At the end of a toy rover's arm hangs a make-believe drill. This part is its body.

- An M4 x 10 button screw passes up through it from below and clamps it against a flat steel bracket. Above lie two steel layers of 0.8 mm each and a nut 2 mm high.
- The screw's full thread ends 0.45 mm short of its tip, and must run right through the nut.
- The screw's head, 7.6 mm across, is the drill's bit and should stand out wider than the body.
- The body should be at least 5 mm long, to be seen as a tool.
- Tightening: 0.1 N m, about 125 N along the screw. The tool does no work, though it is set down on the desk.
- Black all through. 30,000 a year.

The screw limits the length. Of its 10 mm, 9.55 carry full thread; less the nut and two steel layers, 5.95 mm is left. I make the sleeve 5.5 mm long, which keeps the nut fully engaged with a little to spare.

It is a plain round sleeve, 6.4 mm across at the bracket, so the 7.6 mm head stands 0.6 mm or more proud all round. The 4.25 mm bore slips over M4 and leaves a wall of about 1 mm.

At the head's end a 0.3 mm chamfer opens the bore. The ring that remains there is about 12 mm², and 125 N loads it with some 11 MPa, well within what ABS bears.

Moulding in black ABS needs no later work. The outside narrows by 1 degree toward the head, and the mould parts at the flat end against the bracket, so no parting line runs along the visible body.

CAD program (OpenSCAD, mm):

```openscad
// Tool sleeve, upside down: its end against the bracket is z = 0, and z points down to the screw's head.

$fn = 96;

LEAD_IN = 0.3;
DRAFT = 1;
BORE = 4.25;  // turns or slips on an M4 screw
SLEEVE_D = 6.4;
SLEEVE_L = 5.5;
outside = SLEEVE_D;
length = SLEEVE_L;
eps = 0.01;

difference() {
    cylinder(h = length, r1 = outside / 2, r2 = outside / 2 - length * tan(DRAFT));
    translate([0, 0, -eps])
        cylinder(h = length + 2 * eps, d = BORE);
    translate([0, 0, length - LEAD_IN])
        cylinder(h = LEAD_IN + eps, r1 = BORE / 2, r2 = BORE / 2 + LEAD_IN + eps);
}
```
